The top cover closes the body of a small camera drone and is the face that buyers see, so nothing that holds it should show from above. It sits on the frame's rim at z 31, 42.8 mm wide and from y −58.4 at the tail to 65 at the nose, with the frame's floor at z 26.7 to reach down to, electronics below it up to z 33.3, and blades sweeping from z 46 upward. The frame's floor has 1.9 mm holes at x ±12.3, y 49 and at x ±10, y −47 for thread-forming screws 1.7 × 6. A panel sunk in the frame's nose, with a 3 mm stud, is 13 mm wide at z 28.2 and 18.8 mm at the rim, and runs on up into the cover. It carries a power button with a 7 mm head at y 35.5, a 2.8 mm neck running aft to y 29 and an eye of 2.06 mm bore at y 21, z 36.8 to 38.8, and presses a 4 mm foam block, whose top is at z 33.6, onto a pressure sensor at x −11, y 2; a hand grips it with 20 N, and 60,000 are made a year.

A visible shell at this volume suits moulded ABS, which takes a fine grain. The wall is about 1.1 mm. The roof is a crowned facet between two convex flanks, stiffer under a hand than a flat lid, and its highest point at z 41.5 stays 4.5 mm under the blades.

Four bosses reach down to the frame's floor and take screws from below, so the top has no screw heads. Between them, over 96 mm, the flanks carry the hand's load to the frame's rim.

The button's window leaves 0.7 mm round the head and beside the neck, and 0.1 mm at the neck's end. Its eye is cemented on a 2 mm peg under the roof, which hides the joint. A hollow boss, 5 mm across at its end, carries the foam; coring it keeps the plastic thin and the sink mark above faint. The panel in the nose is sunk 0.25 mm and widens upward, so that it leaves the mould.

Solid plastic under the roof would show as sink marks: with screw holes that end at z 34.2, the bosses would be solid and over 4 mm thick, for 1.5 mm of height at the nose and 3.6 mm at the tail, and the button's peg has a root of 3.4 mm. So the screw holes run on to the roof's underside, at z 35.7 and 37.8, and the peg has a 0.8 mm core up to the roof. The mould's pins for the screw holes are slim, 1.3 mm across and up to 11.1 mm long, so each can be changed singly. The rings that are left are 1.1 to 1.6 mm thick, where about 0.7 mm would stay unseen, so the roof has a fine grain instead of a polish, to hide the faint marks that remain. The flat ends at nose and tail stay smooth, because they stand upright and a grain would drag in the mould.

The model, in build123d:

```python
"""Top cover."""

import functools
import math
from build123d import *

WALL = 1.2
COVER_WALL = 1.1
THIN = 1.0
DRAFT = 1.0
BODY_PILOT = 1.3
BODY_BOSS = 4.0
SEAM_Z, DECK_Z = 25.5, 31  # underside of the frame's floor, and the frame's rim
BODY_ROWS = [  # y, half width, half width of the top facet, height of the crease, height of the crown
    (65, 15.3, 14.3, 33.0, 33.6), (58, 17.5, 14.6, 34.8, 35.6), (51, 19.8, 14.8, 36.3, 37.2), (43, 21.4, 15.0, 37.6, 38.6),
    (30, 21.4, 15.1, 39.0, 40.1), (10, 21.3, 15.3, 40.1, 41.3), (-15, 21.3, 15.3, 40.2, 41.5), (-30, 21.4, 15.0, 39.8, 41.1),
    (-42, 20.9, 14.4, 39.0, 40.2), (-49.3, 19.2, 13.2, 38.1, 39.2), (-54.2, 16.6, 10.8, 37.0, 37.9), (-57.2, 10.5, 6.3, 35.2, 35.8),
    (-58.4, 3.5, 2.0, 33.0, 33.2)]
NOSE_Y = BODY_ROWS[0][0]
TAIL_Y = BODY_ROWS[-1][0]
FRAME_FLOOR = SEAM_Z + WALL
BUTTON_Y, BUTTON_D, BUTTON_SLOT, NECK_W, NECK_L = 35.5, 7.0, 0.7, 2.8, 6.6
BUTTON_Z = 37.8
BUTTON_TAB = 1.0
ANCHOR_Y = 21
ANCHOR_D = 4.4
ANCHOR_PEG = 2.0
COVER_SCREWS = [(sx * x, y) for sx in (-1, 1) for x, y in ((12.3, 49), (10, -47))]
VISOR_W, VISOR_Z, VISOR_DEPTH, VISOR_STUD = (13, 25), (28.2, 34), 0.25, 3  # the sunk panel in the nose, at its foot and its top
BOARD_T = 1.0
BOARD_Z = 28
BOARD_TOP = BOARD_Z + BOARD_T
BAROMETER_AT = (-11, 2)
BAROMETER_PAD, BAROMETER_PAD_Z = (5, 4), BOARD_TOP + 0.6  # the sensor is 0.95 high
LOW = (Align.CENTER, Align.CENTER, Align.MIN)
CUT = Mode.SUBTRACT


def rise(length, angle=DRAFT):
    return abs(length) * math.tan(math.radians(angle))


def rounds(points, z0, z1, d0, d1=None, mode=Mode.ADD):
    """Bosses or holes along z at the points: d0 across at z0, d1 at z1."""
    d1 = d1 or d0
    if z1 < z0:
        z0, z1, d0, d1 = z1, z0, d1, d0
    with Locations(*[(x, y, z0) for x, y in points]):
        if d0 == d1:
            Cylinder(d0 / 2, z1 - z0, align=LOW, mode=mode)
        else:
            Cone(d0 / 2, d1 / 2, z1 - z0, align=LOW, mode=mode)


def bosses(points, root, tip, d):
    """Drafted bosses that grow from z = root to z = tip, where they are d across."""
    rounds(points, root, tip, d + 2 * rise(tip - root, 0.7), d)


def pilots(points, mouth, floor, d):
    """Cored holes for thread-forming screws, d across half-way down."""
    taper = rise(floor - mouth, 0.65)
    rounds(points, mouth, floor, d + taper, d - taper, mode=CUT)


def wedge(x0, x1, y0, y1, root, tip, draft=0.7):
    """A block that is x0..x1 by y0..y1 at z = tip and widens by its draft toward z = root."""
    grow = rise(tip - root, draft)
    ends = [Wire.make_polygon([(x0 - g, y0 - g, z), (x1 + g, y0 - g, z), (x1 + g, y1 + g, z), (x0 - g, y1 + g, z)]) for z, g in ((root, grow), (tip, 0))]
    return Solid.make_loft(ends, ruled=True) if draft else Solid.make_box(x1 - x0, y1 - y0, abs(tip - root), Plane((x0, y0, min(root, tip))))


def even(rows, count):
    """Rows at even steps along their first two columns, on curves that never overshoot the given rows."""
    steps = [math.hypot(b[0] - a[0], b[1] - a[1]) for a, b in zip(rows, rows[1:])]
    rates = [[(v - u) / h for u, v in zip(a, b)] for a, b, h in zip(rows, rows[1:], steps)]
    slopes = [rates[0], *([2 * p * q / (p + q) if p * q > 0 else 0 for p, q in zip(a, b)] for a, b in zip(rates, rates[1:])), rates[-1]]
    out = []
    for i in range(count):
        s, k = i * sum(steps) / (count - 1), 0
        while k < len(steps) - 1 and s > steps[k]:
            s, k = s - steps[k], k + 1
        t, h = s / steps[k], steps[k]
        out.append([(1 + 2 * t) * (1 - t) ** 2 * a + t * (1 - t) ** 2 * h * p + t * t * (3 - 2 * t) * b + t * t * (t - 1) * h * q
                    for a, b, p, q in zip(rows[k], rows[k + 1], slopes[k], slopes[k + 1])])
    return out


def body_rows(inset):
    """The body's rows with the plan drawn in by inset all round."""
    rows, out = even(BODY_ROWS, 30), []
    for k, (y, half, *rest) in enumerate(rows):
        before, after = rows[max(k - 1, 0)], rows[min(k + 1, len(rows) - 1)]
        along = Vector(after[1] - before[1], after[0] - before[0]).normalized()
        if y > 0:
            out.append((y * (1 - inset / NOSE_Y), half + inset / along.Y, *rest))
        else:
            out.append((y - inset * along.X, half + inset * along.Y, *rest))
    return out


def crown_z(y):
    rows = even(BODY_ROWS, 200)
    return min(rows, key=lambda row: abs(row[0] - y))[4]


@functools.cache
def canopy(wall=0.0):
    """The top cover's outer body, or with a wall the room under it: a crowned facet between two convex flanks."""
    sections = []
    for y, half, facet, crease, crown in body_rows(wall * 1.1):
        base, half, facet = DECK_Z - bool(wall), half + 0.35 * bool(wall), facet - 0.5 * wall
        foot, edge, top = Vector(half, y, base), Vector(facet, y, crease - 0.95 * wall), Vector(0, y, crown - wall)
        belly = (foot + edge) / 2 + Vector(edge.Z - foot.Z, 0, foot.X - edge.X) * 0.07
        left = lambda p: Vector(-p.X, p.Y, p.Z)
        sections.append(Wire([Edge.make_three_point_arc(foot, belly, edge), Edge.make_three_point_arc(edge, top, left(edge)),
                              Edge.make_three_point_arc(left(edge), left(belly), left(foot)), Edge.make_line(left(foot), foot)]))
    return Solid.make_loft(sections)


def keyhole(z, gap, neck):
    with BuildSketch(Plane.XY.offset(z)) as outline:
        with Locations((0, BUTTON_Y)):
            Circle(BUTTON_D / 2 + gap)
            Rectangle(NECK_W + 2 * gap, neck, align=(Align.CENTER, Align.MAX))
    return outline.sketch


def visor():
    """The sunk panel in the nose. It widens upward, and its stud runs down to the panel's foot, so both leave the mould."""
    (foot, top), (z0, z1) = VISOR_W, VISOR_Z
    with BuildPart() as panel:
        with BuildSketch(Plane.XZ.offset(VISOR_DEPTH - NOSE_Y)):
            Polygon((-foot / 2, z0), (foot / 2, z0), (top / 2, z1), (-top / 2, z1), align=None)
            with Locations((0, DECK_Z + 0.3)):
                Circle(VISOR_STUD / 2, mode=CUT)
                Rectangle(VISOR_STUD, DECK_Z, align=(Align.CENTER, Align.MAX), mode=CUT)
        extrude(amount=-1)
    return panel.part


with BuildPart() as cover:
    add(canopy())  # fine grain outside, but the upright ends at nose and tail stay smooth
    add(visor(), mode=CUT)
    add(canopy(COVER_WALL), mode=CUT)
    for x, y in COVER_SCREWS:
        with BuildPart(mode=Mode.PRIVATE) as boss:
            bosses([(x, y)], crown_z(y), FRAME_FLOOR, BODY_BOSS)
            pilots([(x, y)], FRAME_FLOOR, crown_z(y), BODY_PILOT - 0.05)  # open up to the roof, against sink marks; BODY_PILOT across at the screw
            add(canopy(COVER_WALL / 2).fuse(wedge(-20, 20, TAIL_Y, NOSE_Y, SEAM_Z, DECK_Z, 0)), mode=Mode.INTERSECT)
        add(boss.part)
    # Window of the power button, and the cored peg that its tab is cemented on
    extrude(keyhole(DECK_Z + 3, BUTTON_SLOT, NECK_L), 10, mode=CUT)
    rounds([(0, ANCHOR_Y)], BUTTON_Z + BUTTON_TAB, crown_z(ANCHOR_Y) - 0.5, ANCHOR_D - 1)
    rounds([(0, ANCHOR_Y)], BUTTON_Z - 1, BUTTON_Z + BUTTON_TAB, ANCHOR_PEG)
    rounds([(0, ANCHOR_Y)], BUTTON_Z - 1.3, BUTTON_Z - 1, ANCHOR_PEG - 0.5, ANCHOR_PEG)
    pilots([(0, ANCHOR_Y)], BUTTON_Z - 1.3, crown_z(ANCHOR_Y) - COVER_WALL, 0.8)
    # A hollow boss carries the foam over the barometer
    side, pad_top = BAROMETER_PAD[0], BAROMETER_PAD_Z + BAROMETER_PAD[1]
    with BuildPart(mode=Mode.PRIVATE) as boss:
        bosses([BAROMETER_AT], crown_z(0), pad_top, side)
        pilots([BAROMETER_AT], pad_top, crown_z(0), side - 2 * THIN)
        add(canopy(COVER_WALL / 2), mode=Mode.INTERSECT)
    add(boss.part)

result = cover.part
```
